Datum: sub-plate surface z 0; x leftward from the fixture's middle; y rearward from its centreline. Sizes in mm.
- Job: foot of the left half of a milling fixture.
- Sub-plate: M6 cap screws from above at x 15, y ±18 and x 166, y ±44; 8 mm dowels at x 115, y ±40.
- Four posts with 14.97 ends, end faces at z 12.5, M8 cap screws from below: x 178.5, y ±34.25; x 78, y ±19. They must place the deck above without setting.
- Gripper standing at z 15, x 43: M5 cap screws from below, offset ±11, ±22; 4 mm dowels at y ±22.
- M4 screws from above: x 88 and 158, y 32; x 131 and 149, y 0.
- A clamp 34 x 46, centred at x 180.5, must come out downward.
- Four 4 mm tubes run under the gripper, from x 0 to x 100.
- 300 N of cutting force at z 140; coolant.
- Room: x 0 to 225, y ±57.5.
- 100 a year.

The posts set the thickness: 8.5 mm for a sunk M8 head, 4 mm of metal under it and a 2.5 mm seat make 15 mm. Two diagonal seats are bored to 15 mm and locate the deck. The other two are 15.5 mm, so four posts don't fight each other.

I mill it from 6061 plate in two set-ups and anodise it against coolant. A notch 48 mm wide, open at the outer end, passes the 46 mm clamp. A channel 19 mm wide and 7 mm deep takes the four tubes side by side and leaves 8 mm below them.

Three pockets from below save weight. Two lie outside the gripper's screws and leave 5 mm. The third is only 5 mm deep, because two of the M4 threads need the 10 mm above it. The M6 heads sink 6.5 mm into the top.

The two sub-plate dowel holes are 8.03 mm, measured after anodising, so that the plate slips onto the m6 dowels with 0.015 to 0.024 mm of play. At 8.00 mm they would be 0.006 to 0.015 mm smaller than the dowels, and anodising would close them further.

CAD program (build123d, mm):

```python
"""Left lower plate. X runs rightward from the fixture's middle, so the brief's x is -X here; Y and Z are as in the brief."""

from build123d import *

CLEARANCE = {2.5: 2.9, 3: 3.4, 4: 4.5, 5: 5.5, 6: 6.6, 8: 9}  # ISO 273, medium
HEAD_SEAT = {2.5: 5, 3: 6.2, 4: 7.5, 5: 9.5, 6: 11, 8: 14}  # counterbores for ISO 4762
DOWEL_D = 4
DOWEL_TIGHT = DOWEL_D - 0.02
EDGE = 0.8
BREAK = 0.4
HALF_L, HALF_W, HALF_GAP = 200, 51.25, 5.25
CORNER_R, INNER_R, KEY_CUT, KEY_R = 8, 4, 8, 3  # KEY_CUT and KEY_R serve the right plate only; this one has no cut corner
LOWER_T = 15
GRIP_X = 43
MOUTH_R = 2.5
OUTER_POST, INNER_POST = (178.5, 34.25), (78, 19)
WELL_D = 15.5
POST_END_D = 15
POST_SINK = 2.5
POST_SEATS = (WELL_D, POST_END_D, POST_END_D, WELL_D)  # two diagonal seats are bored H7 and locate the deck
POST_HEAD_DEPTH = 8.5
NOTCH_X, NOTCH_W, NOTCH_R = 160, 48, 7  # lets the clamp out downward once its arm and fittings are off
CHANNEL_X, CHANNEL_W, CHANNEL_DEPTH, CHANNEL_R = 100, 19, 7, 6  # way for the air tubes
TABLE_SCREWS, TABLE_HEAD_DEPTH = ((15, 18), (166, 44)), 6.5  # for ISO 4762 M6, from above into the machine's sub-plate
TABLE_DOWEL, TABLE_DOWEL_D = (115, 40), 8.03  # slips onto ISO 2338 8 m6, which stand in the sub-plate; size after anodising
SIDE_POCKET = (12, 84, 31, 46, 10)
MID_POCKET = (106, 154, -26, 26, 5)
RELIEF_R = 6
GRIP_SCREW = (11, 22)
GRIP_HEAD_DEPTH = 5.5
GRIP_DOWEL_DEPTH = 5.5
MANIFOLD_X = -140
MANIFOLD_SCREW_X = 9
BOX_X = 123
BOX_Y = 32
BOX_SCREW_X = 35
UP, DOWN = (0, 0, 1), (0, 0, -1)
LEFT, RIGHT = -1, 1
BOTH = (-1, 1)
BASE = (Align.CENTER, Align.CENTER, Align.MIN)


def four(x, y, z=0, about=0):
    return [(about + i * x, j * y, z) for i in BOTH for j in BOTH]


def pair(x, y, z=0):
    return [(x, j * y, z) for j in BOTH]


def drilled(points, into, d, depth, lead=0):
    """Holes that start at the points and run along `into`, with a 45 degree lead-in."""
    with Locations(*[Plane(p, z_dir=into) for p in points]):
        Cylinder(d / 2, depth, align=BASE, mode=Mode.SUBTRACT)
        if lead:
            Cone(d / 2 + lead, d / 2, lead, align=BASE, mode=Mode.SUBTRACT)


def counterbored(points, into, size, head_depth, through, lead=0):
    drilled(points, into, CLEARANCE[size], through)
    drilled(points, into, HEAD_SEAT[size], head_depth, lead)


def rounded(corners):
    """A polygon from (x, y, radius) corners."""
    with BuildSketch() as sketch:
        with BuildLine():
            Polyline(*[c[:2] for c in corners], close=True)
        make_face()
        for x, y, radius in corners:
            if radius:
                fillet(sketch.vertices().sort_by_distance((x, y, 0))[0], radius)
    face = sketch.sketch.face()
    return face if face.normal_at().Z > 0 else -face


def oblong(x0, x1, y0, y1, radius=0):
    return rounded([(x0, y0, radius), (x1, y0, radius), (x1, y1, radius), (x0, y1, radius)])


def prism(face, z0, z1, mode=Mode.ADD):
    extrude(Pos(0, 0, z0) * face, z1 - z0, dir=UP, mode=mode)


def rim(part, z):
    """The outer edges of the faces that lie at height z."""
    faces = part.faces().filter_by(Plane.XY).filter_by_position(Axis.Z, z - 0.01, z + 0.01)
    return [edge for face in faces for edge in face.outer_wire().edges()]


def outer_corners(side, waist_x, waist_half, mouth_r, waist_r):
    """The outboard end of a base, from the front edge to the rear one, with its opening."""
    front = [(HALF_L - KEY_CUT, -HALF_W, KEY_R), (HALF_L, KEY_CUT - HALF_W, KEY_R)] if side == RIGHT else [(HALF_L, -HALF_W, CORNER_R)]
    opening = [(HALF_L, -waist_half, mouth_r), (waist_x, -waist_half, waist_r), (waist_x, waist_half, waist_r), (HALF_L, waist_half, mouth_r)]
    return [*front, *opening, (HALF_L, HALF_W, CORNER_R)]


def lower_outline(side):
    corners = [(HALF_GAP, -HALF_W, INNER_R), *outer_corners(side, NOTCH_X, NOTCH_W / 2, MOUTH_R, NOTCH_R), (HALF_GAP, HALF_W, INNER_R)]
    return rounded([(side * x, y, r) for x, y, r in corners])


def channel_outline(side):
    half = CHANNEL_W / 2
    return rounded([(-side * CHANNEL_W, -half, 0), (side * CHANNEL_X, -half, CHANNEL_R), (side * CHANNEL_X, half, CHANNEL_R), (-side * CHANNEL_W, half, 0)])


def post_places(side, z=0):
    return [p for x, y in (OUTER_POST, INNER_POST) for p in pair(side * x, y, z)]


def post_seats(side, z, into):
    for place, d in zip(post_places(side, z), POST_SEATS):
        drilled([place], into, d, POST_SINK, BREAK)


def table_screw_places(side, z=0):
    return [p for x, y in TABLE_SCREWS for p in pair(side * x, y, z)]


def unit_screw_places(side, z=0):
    """M4 threads for the junction box and, on the left, the valve manifold."""
    box = [(side * BOX_X + i * BOX_SCREW_X, BOX_Y, z) for i in BOTH]
    return box + [(MANIFOLD_X + i * MANIFOLD_SCREW_X, 0, z) for i in BOTH if side == LEFT]


def relief(side, pocket, flip=1):
    x0, x1, y0, y1, _ = pocket
    return oblong(side * x0, side * x1, flip * y0, flip * y1, RELIEF_R)


side = LEFT

with BuildPart() as plate:
    prism(lower_outline(side), 0, LOWER_T)
    chamfer(rim(plate, LOWER_T) + rim(plate, 0), EDGE)
    prism(channel_outline(side), LOWER_T - CHANNEL_DEPTH, LOWER_T, Mode.SUBTRACT)
    for pocket, flip in ((SIDE_POCKET, -1), (SIDE_POCKET, 1), (MID_POCKET, 1)):
        prism(relief(side, pocket, flip), 0, pocket[-1], Mode.SUBTRACT)
    counterbored(post_places(side), UP, 8, POST_HEAD_DEPTH, LOWER_T)
    post_seats(side, LOWER_T, DOWN)
    counterbored(four(*GRIP_SCREW, 0, side * GRIP_X), UP, 5, GRIP_HEAD_DEPTH, LOWER_T)
    drilled(pair(side * GRIP_X, GRIP_SCREW[1], LOWER_T), DOWN, DOWEL_TIGHT, GRIP_DOWEL_DEPTH, BREAK)
    counterbored(table_screw_places(side, LOWER_T), DOWN, 6, TABLE_HEAD_DEPTH, LOWER_T)
    drilled(pair(side * TABLE_DOWEL[0], TABLE_DOWEL[1]), UP, TABLE_DOWEL_D, LOWER_T, BREAK)
    drilled(unit_screw_places(side), UP, 4, LOWER_T)

result = plate.part
```
